Two blades keep a rope-towed survey boat pointing into the current. Each lies forward in a slot for transport, is turned down by hand, and must swing aft when it strikes a stone.

Needed: 600 a year. Measured from the pivot:
- Flat stop face 25 mm above, reaching 35 mm fore and aft. It should catch the blade when stowed and when swung fully aft.
- Slot: front wall 185 mm ahead, and 9.5 mm of width for the blade.
- Two friction washers, 40 mm in diameter, clamp the blade. Each has a spigot 11.9 in diameter and 1.8 long that enters it from its side; the spigots must not meet or bear endwise.
- The joint slips at about 2 N m, and water at 4 m/s must not move the blade.
- Broadside to that current, the blade sees about 100 N.

The two spigots take 3.6 mm, so 4 mm sheet is the thinnest common size that keeps them apart. 6061-T6 is cut by laser and anodised. The pivot hole is cut small and reamed to 12 mm, because the blade turns on it.

Round the pivot the heel has a radius of 24 mm and passes 1 mm under the stop face. The straight edges beyond it cannot pass, so they are the stops.

The blade reaches 170 mm, which leaves 15 to the slot's front wall. It widens at 9 degrees to 64 mm for more side area. The corners are rounded to 20 mm.

Edge-on at 4 m/s the drag is 0.5 × 1,000 × 16 × 0.004 × 0.17 = 5.4 N, with a coefficient of 1. At half the length that is 0.5 N m, a quarter of the slip torque. Broadside, 100 N some 75 mm beyond the washers gives 7.5 N m on 137 mm³, or 55 MPa.

The model, in CadQuery:

```python
"""Fin. Stowed: x points forward, y up."""

import math
import cadquery as cq

FIN_T, FIN_BORE, FIN_ROOT, FIN_L, FIN_DEEP, FIN_FLARE, FIN_R = 4, 12, 24, 170, 40, 9, 20

flare = math.radians(FIN_FLARE)
knee = (FIN_DEEP * math.cos(flare) - FIN_ROOT) / math.sin(flare)
fin = (
    cq.Workplane("XY")
    .moveTo(0, FIN_ROOT)
    .threePointArc(
        (-FIN_ROOT * math.cos(flare / 2), FIN_ROOT * math.sin(flare / 2)),
        (-FIN_ROOT * math.sin(flare), -FIN_ROOT * math.cos(flare)),
    )
    .lineTo(knee, -FIN_DEEP)
    .lineTo(FIN_L, -FIN_DEEP)
    .lineTo(FIN_L, FIN_ROOT)
    .close()
    .extrude(FIN_T)
    .edges("|Z")
    .filter(lambda e: e.Center().x > FIN_ROOT)
    .fillet(FIN_R)
    .faces(">Z")
    .workplane(origin=(0, 0, 0))
    .hole(FIN_BORE)
)

result = fin
```
